One bolt closes an exhaust clamp by pulling its two ears together. The fitter has a single socket, on the nut, so the bolt has to keep itself from turning.

Measure from the bolt's axis and the face where its head bears. The ear there is a dish, 11 mm wide inside and 4 mm deep, with a 9 mm hole. Its rim is 14 mm wide and touches the head along a ridge 3 mm toward the band. The band's crest, rounded to 3 mm radius, lies 8.9 mm from the axis at the bearing face when open and about 8 mm when tight.

The far ear's bearing face is 48 mm away when open and 22 mm when tight. Beyond it come a 3 mm washer and an M8 × 1.25 nut, 14 mm long, which needs at least 6 mm of thread when open. Tension reaches 7.3 kN. Road salt and exhaust heat. 300,000 a year, at a low price.

The ridge loads the head off centre, so 6 kN bends the shank with 18 N m. With the tension, that is about 860 MPa at the thread's core. I use 42CrMo4 hardened to class 10.9, which has 900, and accept that the thread yields slightly at 7.3 kN.

The head is a flat D, 3 mm thick and 14 mm wide like the rim. Toward the band it ends in a fork with a notch of 4 mm radius. Its corners reach 11 mm from the axis, further out than the crest, so they stop against it. A 1.2 mm fillet under the head lies free in the ear's dish.

Under the head the bolt is 60 mm long: 48 to the far ear, 3 for the washer and 9 inside the nut. The thread is 48.5 mm long, enough for the whole stroke.

The bolt is cold headed and the thread rolled, then fork and side nicks are cut. Zinc flake resists the salt without acid plating, which could embrittle steel this hard.

The model, in OpenSCAD:

```openscad
// Bolt.

$fn = 96;

THREAD_D = 8;
BOLT_L = 60;
TIP = 0.8;
NECK_FILLET = 1.2; // it lies in the ear's dish
HEAD_T = 3;
NICK_AT = 4;
NICK_R = 3;
NICK_DEPTH = 0.5;
FORK_R = 7;
FORK_L = 9;
FORK_CORNER = 1;
FORK_ROOT = 6.5;
FORK_NOTCH_R = 4;
NICK_X = FORK_R - NICK_DEPTH + NICK_R;

eps = 0.01;

// The outline of the bolt's head and of the washer: it stands astride the band's crest, and can't turn.
module fork() {
    difference() {
        hull() {
            circle(FORK_R);
            for (side = [-1, 1])
                translate([side * (FORK_R - FORK_CORNER), FORK_L - FORK_CORNER])
                    circle(FORK_CORNER);
        }
        translate([0, FORK_ROOT + FORK_NOTCH_R])
            circle(FORK_NOTCH_R);
    }
}

r = THREAD_D / 2;

module shank() {
    neck = [
        for (a = [180 : -360 / $fn : 90])
            [r + NECK_FILLET * (1 + cos(a)), NECK_FILLET * (sin(a) - 1)]
    ];
    rotate_extrude()
        polygon(concat(
            [[0, -BOLT_L], [r - TIP, -BOLT_L], [r, TIP - BOLT_L]],
            neck,
            [[r + NECK_FILLET, eps], [0, eps]]
        ));
}

module nicks() {
    for (side = [-1, 1])
        translate([side * NICK_X, NICK_AT])
            circle(NICK_R);
}

module head() {
    linear_extrude(HEAD_T)
        difference() {
            fork();
            nicks();
        }
}

module bolt() {
    union() {
        shank();
        head();
    }
}

bolt();
```
